- One of a pair of links in the toggle that closes a three-pole breaker. The pair stands astride a cradle plate 2 mm thick.
- It joins two 3 mm steel pins, 13.5 mm apart: the cradle's pin, which turns in the cradle, and the knee pin, on which the lower links turn.
- The hooks of two strong springs hang on the knee pin and should wear it as little as possible.
- A 3 mm stop pin stands 4.5 mm along from the cradle's pin, its centre 5.1 mm off the line of the two pins. The link's edge must meet it when the toggle is closed.
- Room across: from the cradle's face, 1.8 mm to the coils of the springs.
- Load: up to 330 N along each link.
- 12,000 a year.

The stop pin sets the width: 5.1 less its radius of 1.5 is 3.6 mm to the link's edge, so the link is 7.2 wide, with round ends. With 1.8 mm beside the cradle I take 1.5 mm sheet, which leaves running clearance on both sides.

At a hole, (7.2 - 3) x 1.5 = 6.3 mm2 carries 330 N, about 52 MPa. S355 takes that easily and needs no hardening, because nothing turns in these holes. Both are 0.03 mm under the pins' size, so the pins are pressed in. The knee pin then swings with the pair and cannot spin freely in the spring hooks.

The link is blanked flat, and both holes are reamed in one jig, which keeps the 13.5 mm distance equal in the two links; if it differed, the pins would sit askew. Zinc plating protects the rest.

The model, in OpenSCAD:

```openscad
// Upper link. Link pin and knee pin are pressed into the pair, so that the knee pin swings with it and cannot spin freely in the hooks of the main springs.

$fn = 96;

UPPER_LINK = 13.5;
UPPER_LINK_T = 1.5;
LINK_W = 7.2;
DOWEL_D = 3;
PRESS = 0.03;
eps = 0.01;

length = UPPER_LINK;
t = UPPER_LINK_T;
bore = DOWEL_D - PRESS;

module pegs(places, d, z0, z1) {
    for (p = places)
        translate([p[0], p[1], z0])
            cylinder(d = d, h = z1 - z0);
}

module plate() {
    difference() {
        hull()
            pegs([[0, 0], [length, 0]], LINK_W, -t / 2, t / 2);
        pegs([[0, 0], [length, 0]], bore, -t / 2 - eps, t / 2 + eps);
    }
}

plate();
```
